- Closes a stack of weight discs, so that they don't rattle while the stack rolls to and fro.
- Datum: the top disc's faced hub, 80 mm across, with a 31 mm bore.
- In the bore stands a 30 mm post, ending 4 mm below the datum and tapped M12 to a depth of 26 mm.
- An M12 eye bolt to DIN 580 goes into the post: collar 30 mm, shank 30 mm.
- The eye bolt lifts the whole load through the post; this part only takes the bolt's tightening.
- Removed by hand at each change of load, in a dry laboratory.
- Yearly need: 40.

The eye bolt's collar is 30 mm and the disc's bore 31 mm, so the collar alone would drop in. A washer has to bridge the opening.

At 60 mm across it overlaps the bore by 14.5 mm all round and stays within the faced hub. The thickness is 5 mm. The collar ends only 0.5 mm inside the bore's edge, so the plate bends little. It also leaves 30 − 5 − 4 = 21 mm of thread in the post, and the 26 mm hole still has room below.

The hole is 12.5 mm, free on the M12 shank. The upper outer edge has a 1 mm chamfer, since fingers take hold there.

Turned from C45 bar, faced and nickel-plated, it keeps flat faces and a clean look through many changes.

The part in CadQuery (millimetres):

```python
"""Stack cap."""

import cadquery as cq

CLEARANCE = {4: 4.5, 5: 5.5, 6: 6.6, 8: 9.0, 10: 11.0, 12: 12.5}
LEAD_IN = 0.5
STACK_CAP_D = 60
STACK_CAP_T = 5

result = (
    cq.Workplane("XY")
    .circle(STACK_CAP_D / 2)
    .extrude(STACK_CAP_T)
    .faces(">Z")
    .edges()
    .chamfer(2 * LEAD_IN)
    .faces(">Z")
    .workplane(origin=(0, 0, STACK_CAP_T))
    .hole(CLEARANCE[12])
)
```
